I need the small input shaft for a robot wrist's bend drive. All positions are along its axis from the wrist centre.

It runs in two 8 x 22 x 7 ball bearings, at 38 to 45 and 50 to 57. Between them, at 46.7 to 49.7, a lip seal for a 10 mm track separates grease from a dry belt. The hub of a wave generator, with an 8 mm bore, occupies 25.2 to 38, and that of a belt pulley, also 8 mm, 57 to 69.8; their rims reach on to 20.5 and 73.7. Each hub has a keyway for a 2 x 2 x 8 key and must be clamped endwise against its bearing; M3 x 10 screws and washers 13 mm wide and 3 thick are available for that.

The belt's middle is at 67.35, and it pulls sideways with about 150 N. Peak torque is about 1 N m, and speed reaches 5,100 rpm. Quantity: 300 a year.

At 8 mm the shaft is set by its bearings, so the material has to supply the strength: 42CrMo4, turned, hardened and tempered to 45-50 HRC for the seal's lip, with the bearing seats and seal track then ground.

The worst bending is at the outer bearing: 150 N x 13.85 mm = 2.1 N m, or 41 MPa on an 8 mm section. That is low for this steel.

A 10 mm collar fills the 5 mm between the bearings. It is the shoulder for both inner rings and also the track for the lip seal, so no separate sleeve is needed.

The shaft runs from 25.5 to 69.5 and ends 0.3 short of each hub. The end washers therefore press on the hubs, not on the shaft. Each end has an M3 thread 8 deep and a keyway 1.2 deep. At 1 N m a key carries 250 N on about 4.8 mm² of hub, some 52 MPa.

CAD program (CadQuery, mm):

```python
"""Bend shaft."""

import math
import cadquery as cq

SHAFT_BEARING = (8, 16, 5)
INPUT_BEARING = (8, 22, 7)
BEND_SEAL = (10, 17, 3)
OUTER_BEARING_AT = 52
SHAFT_END = 69.5
SHAFT_KEY = (2, 8)
J5_BEARING_AT = 38
PITCH = {3: 0.5}
TAP_DRILL = {3: 2.5}
POINT = math.tan(math.radians(31))  # a 118 degree drill's point, per mm of radius


def turned(points):
    """A profile of (radius, z) points revolved about z."""
    return cq.Workplane("XZ").polyline(points).close().revolve(360, (0, 0, 0), (0, 1, 0))


def tapped(m, depth):
    """Threads at their major diameter; a blind one ends in its tap drill."""
    core, floor = TAP_DRILL[m], -depth - 2 * PITCH[m]
    return turned([
        (0, 0), (m / 2, 0), (m / 2, -depth),
        (core / 2, -depth), (core / 2, floor), (0, floor - POINT * core / 2),
    ])


KEY_DEPTH = {2: 1.2}  # DIN 6885, in the shaft


def shaft_keyway(d, key, z):
    """A keyway on the +x side of a shaft along z."""
    width, length = key
    floor = cq.Plane(origin=(d / 2 - KEY_DEPTH[width], 0, z), xDir=(0, 0, 1), normal=(1, 0, 0))
    return cq.Workplane(floor).slot2D(length, width).extrude(d)


EDGE = 0.3  # chamfer on small pieces
SHAFT_D, HUB_AT = SHAFT_BEARING[0], OUTER_BEARING_AT + SHAFT_BEARING[2]
KEY_AT = SHAFT_END - 1 - SHAFT_KEY[1] / 2
END_THREAD = 8

J5_OUTER_AT = HUB_AT - INPUT_BEARING[2]
J5_INNER_AT = J5_BEARING_AT + INPUT_BEARING[2]
J5_SHAFT_START = J5_BEARING_AT - (SHAFT_END - HUB_AT)
J5_SHAFT = [
    (0, J5_SHAFT_START),
    (SHAFT_D / 2 - EDGE, J5_SHAFT_START),
    (SHAFT_D / 2, J5_SHAFT_START + EDGE),
    (SHAFT_D / 2, J5_INNER_AT),
    (BEND_SEAL[0] / 2 - EDGE, J5_INNER_AT),
    (BEND_SEAL[0] / 2, J5_INNER_AT + EDGE),
    (BEND_SEAL[0] / 2, J5_OUTER_AT),
    (SHAFT_D / 2, J5_OUTER_AT),
    (SHAFT_D / 2, SHAFT_END - EDGE),
    (SHAFT_D / 2 - EDGE, SHAFT_END),
    (0, SHAFT_END),
]
J5_KEYS_AT = (J5_SHAFT_START + SHAFT_END - KEY_AT, KEY_AT)

shaft = turned(J5_SHAFT)
for z in J5_KEYS_AT:
    shaft = shaft.cut(shaft_keyway(SHAFT_D, SHAFT_KEY, z))

thread = tapped(3, END_THREAD)
shaft = shaft.cut(thread.translate((0, 0, SHAFT_END)))
shaft = shaft.cut(thread.rotate((0, 0, 0), (1, 0, 0), 180).translate((0, 0, J5_SHAFT_START)))

result = shaft
```
